Two guide rails must be tied together and anchored inside a recliner actuator's gearbox. Datum: the rails' end face on the lead screw's axis, z into the gearbox, x sideways, y up. The rails form a 40 mm square, corners R3, with a 6 mm gap at y = 0 to be kept. Their ports take 3.5 × 16 mm screws at (15.2, 15.2), (−15.2, 15.2) and (−15.2, −15.2). The housing has a slot on either side, from z −0.1 to 4.6, from 20.3 to 24 mm from the axis and 36 mm high. The 15.9 mm lead screw turns on the axis and is entered from the gearbox side. Four 1.5 mm wires pass at x 13.5 to 15.5, y −13 to −15. If the carriage hits the far end, the rails pull with 2,100 N toward −z. 100,000 a year, lightly greased.

The job is a flat plate with ears, loaded across them. In glass-filled nylon, 4.5 mm thick, it floats 0.2 mm in the housing's slots. The ears span 45.2 mm and are 35.4 mm high. With one of them shortened, about 290 mm² is in shear, so 2,100 N gives 7 MPa. Bending counts for more: each ear takes 1,050 N about 6.25 mm outside the screws' centres. On the side with one screw, 27.5 × 4.5 mm of plate is left beside its hole, which gives about 71 MPa if the whole width shares the load, and more close to the screw. Across the centre hole only about 21 mm is left, and the same bending gives about 92 MPa there, less as far as the rails' ends brace the plate. Moist glass-filled nylon stands a little over 100 MPa, which leaves almost nothing for the peaks beside the holes. Whether the plate holds such a hit is therefore open: moist plates, screwed to their rails and held in the housing, must take a pull of 2,100 N before the part is released.

It is injection moulded, parted at the plate's back, with everything drawn along z.

- Two tongues, 5.9 mm thick, reach 7 mm back between the rails' lips and hold the gap.
- The centre hole tapers from 19.4 mm on the gearbox side to 17.8 mm. The wide side guides the screw in, and the narrow side still clears it by almost 1 mm.
- The corner without a screw is cut away from x 12 outward and below y −11.5, which lets the wires through and shortens that ear.
- The screw holes are a plain 3.9 mm, so the threads hold only in the rails.

The part in build123d (millimetres):

```python
"""Rail retainer."""

from build123d import *

DRAFT, RIB_DRAFT = 1, 0.5
TRACK = 40
TRACK_R = 3
GAP = 6
LIP = 3
PORT_AT = 15.2
PORTS = [(PORT_AT, PORT_AT), (-PORT_AT, PORT_AT), (-PORT_AT, -PORT_AT)]
WIRE_NOTCH = (12, -11.5)  # in the retainer's corner
RETAINER_T, RETAINER_EAR, RETAINER_HOLE, TONGUE_LENGTH, PORT_CLEAR_D = 4.5, (45.2, 35.4), 19.4, 7, 3.9


def box_between(x0, x1, y0, y1):
    """A rectangle by its sides."""
    with BuildSketch() as sketch:
        with Locations(((x0 + x1) / 2, (y0 + y1) / 2)):
            Rectangle(abs(x1 - x0), abs(y1 - y0))
    return sketch.sketch


def discs(d, places):
    with BuildSketch() as sketch:
        with Locations(*places):
            Circle(d / 2)
    return sketch.sketch


def drafted(sketch, start, end, draft=RIB_DRAFT, plane=Plane.XY):
    """The sketch drawn out from start to end along the plane's normal, narrowing by the draft."""
    with BuildPart() as prism:
        for face in sketch.faces():
            extrude(plane.offset(start) * face, amount=abs(end - start), dir=plane.z_dir * (end - start), taper=draft)
    return prism.part


def tongues(outer):
    """These stand between the rails' lips and set the gap."""
    with BuildSketch() as sketch:
        for side in (1, -1):
            add(box_between(side * (TRACK / 2 - LIP + 0.4), side * outer, 0.05 - GAP / 2, GAP / 2 - 0.05))
    return sketch.sketch


# The rails end at Z = 0, and its ears lie in slots of body and lid
with BuildSketch() as plate:
    RectangleRounded(TRACK - 0.2, TRACK - 0.2, TRACK_R)
    RectangleRounded(*RETAINER_EAR, 1.5)
    add(box_between(WIRE_NOTCH[0], TRACK, -TRACK, WIRE_NOTCH[1]), mode=Mode.SUBTRACT)  # way for the switch wires
with BuildPart() as retainer:
    add(drafted(plate.sketch, 0, RETAINER_T, DRAFT))
    add(drafted(tongues(TRACK / 2 - 0.2), 0, -TONGUE_LENGTH))
    chamfer(retainer.edges().group_by(Axis.Z)[0], 0.6)
    add(drafted(discs(RETAINER_HOLE, [(0, 0)]), RETAINER_T, 0, 10), mode=Mode.SUBTRACT)
    add(drafted(discs(PORT_CLEAR_D, PORTS), RETAINER_T, 0), mode=Mode.SUBTRACT)

result = retainer.part
```
